Design the cover for the palm side of a robot hand. It keeps anything thicker than 5 mm away from motors and leads, and lets their heat out. In a fist, fingertips touch it.

Datum: arm flange centre; x to the thumb side, z to the fingers, palm at -y; mm.

- It is screwed to four finger housings, M2, on faces at 40.7/-7.5/180.5, 12.3/-7.5/193.5, -12.2/-7.4/192.7 and -34/-8.4/183.8. The last two faces are turned 8° and 10° toward the thumb side.
- Its lower edge goes inside an oval cuff, bore 69.6 x 59.6. An M2.5 screw at x 0, z 31 clamps it to a post whose face is at y -27.4.
- A cable inlet with a 15 mm flange sits in the cuff's wall at x -34.8, y 0, z 20, and reaches in to x -24.8. The cover stays clear of it.
- A cover on the back meets this one at y 0. Its outside there runs from x -34.4 to 34.4 at the wrist, and from -48 to 52.5 at the knuckles.
- The thumb's drives and leads need an opening: radius 24 round x 6, z 125, and all beyond x 30, z 80 to 170. Below z 125 it also takes in all above a line through x/z 4/98, 14/90, 22/80 and 30/80, where a servo and its bracket stand out.
- The thumb sweeps past in front, so above z 145 stay behind y -15.

Dry indoor use; 40 a year.

The cover is a curved shell full of holes, wanted 40 times a year. Resin printing makes it without a tool, standing on its wrist end.

The wall is 1.6 mm. A honeycomb of 4.8 mm pitch leaves 1.3 mm ribs round 3.5 mm openings. In places up to four cells join into a slot, but a slot is only about 2.9 mm wide, so nothing of 5 mm gets through the lattice. Openings shrink toward edges and screws, where a rim of at least 1.8 mm stays solid.

At the thumb's opening the cover misses the 5 mm: the thumb's root needs room to swing, and a finger gets in beside it. Cut the motor feed before reaching in there. To meet the need, a loose gaiter of fine stretch net must close the gap from the opening's edge to the thumb's base, with slack for the full swing and lift and a small hole for the thumb tip's lead. Move the thumb slowly through all its travel first, to see that no fold is caught.

Four bosses, 6.4 mm across, reach down to the housings and follow their tilt. The screw heads are sunk in them, seated 3 mm above the housing, so fingertips don't catch on them.

Over the palm the shell stands 13.2 mm in front of the datum. The boss at the little finger reaches a little further and still stays behind y -15.

CAD program (CadQuery, mm):

```python
"""Palm lattice."""

import cadquery as cq
from math import atan2, cos, dist, pi, sin

THROUGH = 40  # depth of the block made from the outline, more than the shell needs
FINGERS = [  # name, at, fan, roll
    ("index", (36.5, 0, 205), 0, 0),
    ("middle", (12.3, 0, 214), 0, 0),
    ("ring", (-15, 0, 207), -7, 8),
    ("little", (-37.3, -1, 198), -8, 10),
]
CASE_FRONT = -7.5
SHELL_SCREWS = {"index": (4.2, -24.5), "middle": (0, -20.5), "ring": (0, -14.5), "little": (0, -14.5)}  # x, z on the housing's front
HEAD_ROOM = 4.6
M2_CLEAR = 2.4
CUFF_B = 32.5
CUFF_WALL = 2.7
CUFF_SCREW_Z = 31
SHELL_ROWS = [  # z, left, right, front, back, full
    (25, -34.4, 34.4, 29.5, 29.5, 0.55), (45, -34.4, 34.4, 29.5, 29.5, 0.55), (65, -34.4, 34.4, 29.4, 29.3, 0.56),
    (85, -34.2, 34.8, 29, 28.3, 0.6), (105, -34.8, 37.4, 27.5, 27.6, 0.7), (125, -38.5, 43.4, 21.5, 27.2, 0.86),
    (145, -44.8, 49.3, 13.8, 27, 0.96), (165, -47.5, 52, 13.2, 27, 1), (185, -48, 52.5, 13.2, 27, 1),
    (205, -48, 52.5, 12.5, 27, 1), (225, -48, 52.5, 12.5, 27, 1),
]
SHELL_WALL, SHELL_GAP, SHELL_RIM, SHELL_BOSS, SHELL_SEAT = 1.6, 0.15, 1.8, 6.4, 3
PALM_PITCH = 4.8
RIB = 1.3
PALM_OUTLINE = [
    (-55, 35), (-24, 35), (-24, 20), (45, 20), (45, 78), (22, 79.5), (12.5, 91), (7, 95), (-6, 99), (-17, 105), (-23, 110), (-24, 125), (-22, 134), (-14, 141),
    (4, 156), (21, 170), (35, 176.5), (58, 180), (58, 185), (48, 188), (42, 195.5), (28.5, 196), (22, 204.5), (5, 204.5), (-5, 198),
    (-21, 196.5), (-28, 190.5), (-41, 187.5), (-41, 163), (-55, 152),
]


def facing(x, y, z):
    """A place on a face that looks against y."""
    return cq.Location(cq.Plane((x, y, z), (1, 0, 0), (0, -1, 0)))


POST_Y = CUFF_B - CUFF_WALL - 0.3 - SHELL_WALL - 0.5  # face on which the shell's lower edge lies


def knuckle_place(at, fan, roll):
    return cq.Location(at) * cq.Location((0, 0, 0), (0, 1, 0), fan) * cq.Location((0, 0, 0), (0, 0, 1), roll)


def steps_below(value, known):
    return sum(step <= value for step in known)


def between(value, known, wanted):
    k = min(max(steps_below(value, known), 1), len(known) - 1)
    return wanted[k - 1] + (wanted[k] - wanted[k - 1]) * (value - known[k - 1]) / (known[k] - known[k - 1])


def half_body(inset):
    """The front of wrist and palm, inset from the outside."""
    wires = []
    for z, left, right, front, _, full in SHELL_ROWS:
        mid, half, depth = (left + right) / 2, (right - left) / 2 - inset, front - inset
        poles = [(-half, 0), (-half, full * depth), (-full * half, depth), (full * half, depth), (half, full * depth), (half, 0)]
        a, b, c, d, e, f = [cq.Vector(mid + x, -y, z) for x, y in poles]
        curve = cq.Edge.makeSpline(
            [a, (c + d) * 0.5, f],
            tangents=[(b - a) * 6, (d - c) * 3, (f - e) * 6],
            parameters=[0.0, 0.5, 1.0],
            scale=False,
        )
        wires.append(cq.Wire.assembleEdges([curve, cq.Edge.makeLine(f, a)]))
    return cq.Solid.makeLoft(wires)


def position_at(face, u, v):
    """The point of a face at u and v, each from 0 to 1."""
    u0, u1, v0, v1 = face._uvBounds()
    return cq.Vector(face._geomAdaptor().Value(u0 + (u1 - u0) * u, v0 + (v1 - v0) * v))


class Unrolled:
    """The outside and inside of a shell, by the way round from its middle line and by height."""

    def __init__(self, outside, inside):
        self.faces = [max(body.Faces(), key=lambda face: face.Area()) for body in (outside, inside)]
        self.us, self.vs = [k / 80 for k in range(81)], [k / 40 for k in range(41)]
        self.heights = [[position_at(face, 0.5, v).z for v in self.vs] for face in self.faces]
        self.ways = []
        for v in self.vs:
            points = [position_at(self.faces[0], u, v).toTuple() for u in self.us]
            run = [0]
            for p, q in zip(points, points[1:]):
                run.append(run[-1] + dist(p, q))
            self.ways.append([s - run[40] for s in run])

    def point(self, way, z, face=0):
        k = min(max(steps_below(z, self.heights[0]), 1), 40)
        u = between(z, self.heights[0][k - 1:k + 1], [between(way, run, self.us) for run in self.ways[k - 1:k + 1]])
        return position_at(self.faces[face], min(max(u, 0), 1), between(z, self.heights[face], self.vs))


def palm_pattern(way, z):
    """Which way cells run together, in columns and half rows: down the little finger's side, slanting at the index's corner, and in a herringbone across the wrist. None where the palm is closed."""
    if (2 < way < 21 and z > 168) or (-24 < way < -8 and z > 186):
        return None
    if 100 < z < 156 and way < -12:
        return 0, -2
    if 4 < way < 34 and 46 < z < 72 and z < 56 + way:
        return 1, 1
    if (58 < z < 108 and -30 < way < 34) or (way > 21 and z > 180):
        return 1, -1
    return 0, 0


def lattice_cells(pitch, pattern):
    """Each opening of a honeycomb, of one cell or up to four in a row: the way and height of its first cell and of its last."""

    def place(column, row):
        return column * pitch * cos(pi / 6), SHELL_ROWS[0][0] + row * pitch / 2

    taken = set()
    for column in range(-16, 17):
        for row in reversed(range(column % 2, round(400 / pitch), 2)):
            step = pattern(*place(column, row))
            if step is None or (column, row) in taken:
                continue
            run = [(column, row)]
            while len(run) < 4 and step != (0, 0):
                cell = (run[-1][0] + step[0], run[-1][1] + step[1])
                if cell in taken or pattern(*place(*cell)) != step or (cell[1] // 2 + cell[0] * (1 + step[0])) % 7 == 0:
                    break
                run.append(cell)
            taken.update(run)
            yield place(*run[0]), place(*run[-1])


def perforated(shell, skin, pitch, pattern):
    """The shell with a rounded opening for each cell; openings shrink toward rims and bosses."""
    *others, inner, outer = sorted(shell.faces().vals(), key=lambda face: face.Area())
    rims = []
    for face in (outer, inner):
        for edge in face.Edges():
            n = int(edge.Length()) + 2
            rims += [edge.positionAt(k / n).toTuple() for k in range(n)]

    def room(point):
        free = min(dist(point, rim) for rim in rims) - SHELL_RIM
        return free if free > 0.9 and outer.distance(cq.Vertex.makeVertex(*point)) < 0.01 else 0

    loops, walls = ([], []), []
    for first, last in lattice_cells(pitch, pattern):
        count = round(dist(first, last) / pitch)
        cells = []
        for k in range(count + 1):
            cell = [a + (b - a) * k / max(count, 1) for a, b in zip(first, last)]
            free = room(skin.point(*cell).toTuple())
            if free > 0.9:
                cells.append((cell, free))
        if not cells:
            continue
        first, last, radius = cells[0][0], cells[-1][0], min((pitch - RIB) / 2, *(free for _, free in cells))
        way, z, angle = (first[0] + last[0]) / 2, (first[1] + last[1]) / 2, atan2(last[1] - first[1], last[0] - first[0])
        if len(cells) > 1:
            long, wide, full = radius + dist(first, last) / 2, min(radius, (pitch * cos(pi / 6) - RIB) / 2), 0.45
        else:
            long, wide, full = radius, radius, 0
        rim = [(long * cos(k * pi / 6), wide * sin(k * pi / 6) * (1 + full * cos(k * pi / 6) ** 2)) for k in range(12)]
        halves = []
        for face in (0, 1):
            p = [skin.point(way + a * cos(angle) - b * sin(angle), z + a * sin(angle) + b * cos(angle), face) for a, b in rim] * 2
            halves.append([
                cq.Edge.makeSpline(
                    p[k:k + 7],
                    tangents=[(p[k + 1] - p[k - 1]) * 0.52, (p[k + 7] - p[k + 5]) * 0.52],
                    parameters=[float(i) for i in range(7)],
                    scale=False,
                )
                for k in (0, 6)
            ])
            loops[face].append(cq.Wire.assembleEdges(halves[face]))
        walls += [cq.Face.makeRuledSurface(a, b) for a, b in zip(*halves)]
    faces = [outer.addHole(*loops[0]).fix(), inner.addHole(*loops[1]).fix(), *others, *walls]
    return cq.Solid.makeSolid(cq.Shell.makeShell(faces))


def rod(place, radius, height, start=0):
    """A cylinder that stands on a place, or starts above or below it."""
    return (
        cq.Workplane(cq.Plane(place))
        .workplane(offset=start)
        .cylinder(height, radius, centered=(True, True, False))
    )


def lattice_shell(corners, screws, pitch, pattern):
    outside, inside = half_body(0), half_body(SHELL_WALL)
    outline = cq.Sketch().polygon([*corners, corners[0]]).vertices().fillet(2)
    shell = (
        cq.Workplane("XZ", origin=(0, -SHELL_GAP, 0))
        .placeSketch(outline)
        .extrude(THROUGH)
        .intersect(cq.Workplane(obj=outside))
        .cut(cq.Workplane(obj=inside))
    )
    for place, height in screws:
        shell = (
            shell.union(rod(place, SHELL_BOSS / 2, height))
            .cut(rod(place, HEAD_ROOM / 2, 10, start=SHELL_SEAT))
            .cut(rod(place, M2_CLEAR / 2, 5, start=SHELL_SEAT - 5))
        )
    cuff_screw = facing(0, -POST_Y, CUFF_SCREW_Z)
    shell = (
        shell.union(rod(cuff_screw, 3.2, SHELL_WALL + 0.6))
        .cut(rod(cuff_screw, 1.45, 10, start=-5))
    )
    return perforated(shell, Unrolled(outside, inside), pitch, pattern)


PALM_SCREW_PLACES = [
    knuckle_place(at, fan, roll) * facing(SHELL_SCREWS[name][0], CASE_FRONT, SHELL_SCREWS[name][1])
    for name, at, fan, roll in FINGERS
]

result = cq.Workplane(obj=lattice_shell(PALM_OUTLINE, [(place, 5.8) for place in PALM_SCREW_PLACES], PALM_PITCH, palm_pattern))
```
